- Closes a small water tank in a mopping robot for good. The tank is vented, so the lid bears only sloshing water.
- Datum: the robot's vertical axis, z from the floor.
- Tank rim at z = 83, polypropylene, wall 1.6. Corners in x, y: (135, 33), (163, 33), (152, 67), (134.5, 97.5), (111, 123.5), (82, 145), (71, 135), (124, 58), (135, 46), each rounded 4.
- A vent pipe, about 8 across, ends at z = 80.5 at (110, 105). Air and overflow must reach its mouth.
- The robot's deck is at z = 86.5 and ends at radius 150. Beyond it the robot's outer shell slopes down past the lid: its inside is at radius 167.0 at z = 83.6, and 166.4 at z = 84.6.
- 200,000 needed each year.

A joint that never opens and must not leak is best welded, so the lid is polypropylene like the tank. It is injection moulded, flat, in a mould without side cores.

The plate follows the rim's outline and is 1.6 thick, the same as the tank's wall, so both sides of the weld melt alike. It ends at z = 84.6, which leaves 1.9 under the deck. Beyond the deck a square upper edge would reach radius 166.2, only 0.2 inside the shell, and moulding scatter or weld flash can take that up. So the upper edge has a bevel of 1 x 1 all round, which opens the gap to 0.8. Under the bevel the edge is still 0.6 thick, and the inner 0.6 of the tank's wall has the plate's full 1.6 above it.

A rib 1.3 thick and 2 deep runs round inside the rim with 0.1 clearance. It places the lid for welding and stiffens the plate's edge. The rest of the underside is plain, which keeps the 2.5 above the vent pipe free for air and overflow.

CAD program (OpenSCAD, mm):

```openscad
// Robot tank lid.

$fn = 96;

TANK_PLAN = [[135, 33], [163, 33], [152, 67], [134.5, 97.5], [111, 123.5], [82, 145], [71, 135], [124, 58], [135, 46]];  // corners of the tank's rim
TANK_Z1 = 83;
CORNER_R = 4;
PLATE = 1.6;
CHAMFER = 1;
LIP = 2;
HUB = [138, 75];  // sees the whole rim, so the plate's faces fan out from it
eps = 0.01;

function unit(v) = v / norm(v);
function left(v) = [-v[1], v[0]];

// Outline of a counterclockwise polygon with corners rounded to r, then moved inward.
// Every inset gives the same number of points.
function rounded(points, r, inset = 0) = [
    for (i = [0 : len(points) - 1])
        let (
            n = len(points),
            b = points[i],
            u = unit(b - points[(i + n - 1) % n]),
            v = unit(points[(i + 1) % n] - b),
            turn = atan2(cross(u, v), u * v),
            side = sign(turn),
            centre = b + side * r * (left(u) + left(v)) / (1 + u * v),
            start = atan2(u[1], u[0]),
            steps = ceil(abs(turn) * $fn / 360)
        )
        for (k = [0 : steps])
            let (a = start + turn * k / steps)
            centre + (inset - side * r) * [-sin(a), cos(a)]
];

module plan(inset = 0) {
    polygon(rounded(TANK_PLAN, CORNER_R, inset));
}

// Plate with a chamfer around its upper edge.
module plate(height, c) {
    levels = [[0, 0], [height - c, 0], [height, c]];  // height, inset
    n = len(rounded(TANK_PLAN, CORNER_R));
    top = len(levels) - 1;
    low_hub = len(levels) * n;
    high_hub = low_hub + 1;
    polyhedron(
        points = concat(
            [
                for (l = levels)
                    for (q = rounded(TANK_PLAN, CORNER_R, l[1]))
                        [q[0], q[1], l[0]]
            ],
            [[HUB[0], HUB[1], 0], [HUB[0], HUB[1], height]]
        ),
        faces = concat(
            [for (i = [0 : n - 1]) [low_hub, i, (i + 1) % n]],
            [for (i = [0 : n - 1]) [high_hub, top * n + (i + 1) % n, top * n + i]],
            [
                for (k = [0 : top - 1])
                    for (i = [0 : n - 1])
                        [k * n + i, (k + 1) * n + i, (k + 1) * n + (i + 1) % n]
            ],
            [
                for (k = [0 : top - 1])
                    for (i = [0 : n - 1])
                        [k * n + i, (k + 1) * n + (i + 1) % n, k * n + (i + 1) % n]
            ]
        ),
        convexity = 4
    );
}

union() {
    translate([0, 0, TANK_Z1])
        plate(PLATE, CHAMFER);  // keeps the upper edge 0.8 off the robot's shell

    translate([0, 0, TANK_Z1 - LIP])
        linear_extrude(height = LIP + eps, convexity = 4)
            difference() {
                plan(1.7);
                plan(3);
            }
}
```
